We need the front closure of a small camera drone's body, 5,000 a year. Measure from the centreline at the frame's front joint, with the deck's top as zero height. The body is 68 mm wide there. The deck runs on forward as a tongue 43 mm wide and 1.3 mm thick, ending 9 mm ahead of the joint. Two frame posts, 18 mm either side and 4.5 mm forward, end at height 6.1; the top cover's bosses come down to 7.5 above them, and 2 mm screws with 3.8 mm heads are driven up through both from below. The cover's lower edge rises from 6 at the joint to 10 at 10.5 mm forward. The camera and its moving mount below sweep up to 18 mm under zero. The piece carries no flight load, but it meets walls, gutters and van floors first.

This piece takes knocks and must be cheap to replace, so I mould it in PC-ABS with a 1.2 mm wall. It needs no screws of its own. Two tabs, 6 mm wide and 1.34 mm thick at their ends, enter the 1.4 mm gaps between frame posts and cover bosses, and the cover's screws pass through their 2.3 mm holes. The deck's tongue locates the front wall from inside.

The front face is 47 mm wide and slopes back at the corners and chin, so a bump slides off. The chin ends 13 mm below the deck's top, about 5 mm clear of the camera's sweep. Two notches in it, 4.6 mm wide at their narrow end, let the 3.8 mm screw heads and the driver through.

The shell is drawn forward out of the mould. The tab holes run across that direction, so a slide from above forms them. Six pinholes in the sloping corners and two dimples in the face mark the front.

CAD program (build123d, mm):

```python
"""Nose cap. x is the drone's left, y aft, z up; the brief's datum, the frame's front joint at the deck's top, lies at y = -96.5, z = 60.5."""

import math
from functools import cache
from build123d import *

SIDES = (1, -1)
WALL, DRAFT = 1.2, 1.0
CLEAR = 2.3
PINHOLE_D = 1.4
HALF, NOSE_HALF, TAIL_HALF = 34, 23.5, 23.5
NOSE_Y, CORNER_Y, NOSE_SEAM_Y, COVER_END_Y, TAPER_Y = -107, -98, -96.5, -33, 66
TAIL_Y = 90
CHIN_Z, SEAM_Z, RIM_Z, BROW_Z = 47.5, 52, 66.5, 70.5
CROWN_Y, CROWN_Z, CROWN_LONG_R, CROWN_CROSS_R = -10, 86, 430, 170
SHOULDER = [(-109, 68.2, 23, 73), (-70, 68.6, 25, 80), (-31, 69, 26, 83.5)]  # y, foot z, ridge x, ridge z
RECESS_DEEP = 0.45
NOSE_PINHOLES, NOSE_DIMPLES = [(29.5, 58.5), (27.5, 56.5), (30.5, 65.5)], [(-18.7, 67), (0, 55.8)]
NOSE_POST = (18, -101, 66.6)
TAB_T = 1.4
DRIVER_WAY = 4.6
LATCH_TOP_Z = 78
SUBTRACT, INTERSECT = Mode.SUBTRACT, Mode.INTERSECT


def slope(angle):
    return math.tan(math.radians(angle))


def symmetric(half):
    """A whole outline from its +x half."""
    return [*half, *((-x, y) for x, y in reversed(half))]


def oblong(half, y0, y1):
    return symmetric([(half, y0), (half, y1)])


def shrunk(points, by):
    """An anticlockwise outline with every side moved inward."""
    out = []
    for a, b, c in zip([points[-1], *points], points, [*points[1:], points[0]]):
        m, n = (Vector(p[1] - q[1], q[0] - p[0]).normalized() for p, q in ((a, b), (b, c)))
        corner = Vector(*b) + (m + n) * (by / (1 + m.dot(n)))
        out.append((corner.X, corner.Y))
    return out


def outline(points, radius=0):
    face = Face(Wire.make_polygon([(x, y, 0) for x, y in points]))
    face = face if face.normal_at().Z > 0 else Face(Wire.make_polygon([(x, y, 0) for x, y in reversed(points)]))
    return face.fillet_2d(radius, face.vertices()) if radius else face


def drafted(points, z0, z1, draft=DRAFT, radius=0, inset=0):
    """A prism that has this outline at z0, less the inset, and narrows toward z1."""
    radius = radius and max(radius, abs(z1 - z0) * slope(draft) + 0.2)
    prism = Solid.extrude(outline(shrunk(points, inset), radius).moved(Pos(0, 0, z0)), (0, 0, z1 - z0))
    sides = [f for f in prism.faces() if abs(f.normal_at().Z) < 0.5]
    return prism.draft(sides, Plane((0, 0, z0), z_dir=(0, 0, z1 - z0)), draft)


def flared(points, z0, z1, draft=DRAFT, radius=0, inset=0):
    """A prism that has this outline at z0 and widens toward z1."""
    return drafted(points, z0, z1, -draft, radius, inset)


def across(points, x0, x1, radius=0):
    """An outline in y and z, drawn from x0 to x1."""
    return Solid.extrude(Plane.YZ.offset(x0) * outline(points, radius), (x1 - x0, 0, 0))


def rod(start, way, d, length):
    return Solid.make_cylinder(d / 2, length, Plane(start, z_dir=way))


def peg(x, y, z0, z1, d, draft=DRAFT):
    """A boss or cored hole of diameter d at z0 that widens toward z1."""
    place, high = Plane((x, y, z0), z_dir=(0, 0, z1 - z0)), abs(z1 - z0)
    return Solid.make_cone(d / 2, d / 2 + high * slope(draft), high, place) if draft else Solid.make_cylinder(d / 2, high, place)


def facet(point, normal, inset=0, mirrored=False):
    """Cuts away what lies beyond a plane."""
    for s in SIDES if mirrored else (1,):
        way = Vector(s * normal[0], *normal[1:]).normalized()
        split(bisect_by=Plane(Vector(s * point[0], *point[1:]) - way * inset, z_dir=way), keep=Keep.BOTTOM)


def paired(shapes):
    return [*shapes, *(shape.mirror(Plane.YZ) for shape in shapes)]


PLAN = symmetric([(NOSE_HALF, NOSE_Y), (HALF, CORNER_Y), (HALF, TAPER_Y), (TAIL_HALF, TAIL_Y)])


@cache
def crown(inset=0):
    """The doubly curved top."""
    top, sag = CROWN_Z - inset, 45 ** 2 / (2 * CROWN_CROSS_R)
    axis = Axis((0, CROWN_Y, CROWN_Z - CROWN_LONG_R), (1, 0, 0))
    with BuildPart() as body:
        with BuildSketch(Plane.XZ.offset(-CROWN_Y)):
            with BuildLine():
                Bezier((-45, top - sag), (0, top + sag), (45, top - sag))
                Polyline((45, top - sag), (45, 20), (-45, 20), (-45, top - sag))
            make_face()
        revolve(axis=axis, revolution_arc=34)
    return body.part.rotate(axis, -17)


def shoulder(inset=0):
    """What lies outside the left shoulder, which steepens from the nose to the battery."""
    sections = []
    for y, foot_z, ridge_x, ridge_z in SHOULDER:
        foot, ridge = Vector(HALF, y, foot_z), Vector(ridge_x, y, ridge_z)
        run = ridge - foot
        out = Vector(run.Z, 0, -run.X).normalized()
        a, b = foot - run * 0.4 - out * inset, ridge + run * 0.6 - out * inset
        sections.append(Wire.make_polygon([a, b, b + out * 14, a + out * 14]))
    return Solid.make_loft(sections)


@cache
def forebody(inset=0):
    """The skin from the nose to the battery."""
    with BuildPart() as body:
        add(drafted(PLAN, SEAM_Z - 6, CROWN_Z + 2, radius=3.5 - inset, inset=inset - 6 * slope(DRAFT)))
        facet((0, COVER_END_Y, RIM_Z), (0, 1, slope(0.6)), inset)
        add(crown(inset), mode=INTERSECT)
        add(paired([shoulder(inset)]), mode=SUBTRACT)
        if not inset:
            fillet([e for e in body.edges() if e.length > 60 and e.center().Z > LATCH_TOP_Z and abs(e.center().X) > 20], 2)
        facet((0, NOSE_Y, 72.4), (0, -1, 0.7), inset)
    return body.part


def below_cover():
    """All that lies under the rim of the top cover."""
    rise = (BROW_Z - RIM_Z) / (NOSE_SEAM_Y - NOSE_Y)
    return across([(NOSE_Y - 40, BROW_Z + 40 * rise), (NOSE_SEAM_Y, RIM_Z), (20, RIM_Z), (20, 0), (NOSE_Y - 40, 0)], -80, 80)


@cache
def nose_body(inset=0):
    with BuildPart() as body:
        add(forebody(inset))
        facet((0, NOSE_Y, SEAM_Z + 0.5), (0, -5, -8), inset)
        facet((NOSE_HALF, NOSE_Y, SEAM_Z + 0.5), (CORNER_Y - NOSE_Y, NOSE_HALF - HALF, -24), inset, mirrored=True)
        facet((0, NOSE_SEAM_Y, CHIN_Z), (0, -slope(DRAFT), -1), inset)
    return body.part


def driver_ways():
    """Notches in the chin, under the top cover's front screws."""
    x, y, _ = NOSE_POST
    way = Location((x, y - DRIVER_WAY / 2, CHIN_Z + 1.5), (-90, 0, 0)) * flared(oblong(DRIVER_WAY / 2, -4, 3), 0, NOSE_SEAM_Y - y + DRIVER_WAY)
    return paired([way])


x, y, z = NOSE_POST
with BuildPart() as cap:
    add(nose_body())
    add(below_cover(), mode=INTERSECT)
    facet((0, NOSE_SEAM_Y - 0.05, 0), (0, 1, 0))
    add(nose_body(WALL), mode=SUBTRACT)
    for s in SIDES:  # tabs under the top cover's front bosses
        tab = flared(oblong(3, 0.03, TAB_T - 0.03), 0, y + 2 - NOSE_Y, 0.6)
        add(Location((s * x, y + 3, z), (90, 0, 0)) * tab)
        add(peg(s * x, y, z - 1, z + 2, CLEAR, 0), mode=SUBTRACT)
    add([rod((s * a, NOSE_Y - 1, b), (0, 1, 0), PINHOLE_D, 11) for a, b in NOSE_PINHOLES for s in SIDES], mode=SUBTRACT)
    add([rod((a, NOSE_Y + (b - SEAM_Z) * slope(DRAFT) + RECESS_DEEP, b), (0, -1, 0), PINHOLE_D, 2) for a, b in NOSE_DIMPLES], mode=SUBTRACT)
    add(driver_ways(), mode=SUBTRACT)

result = cap.part
```
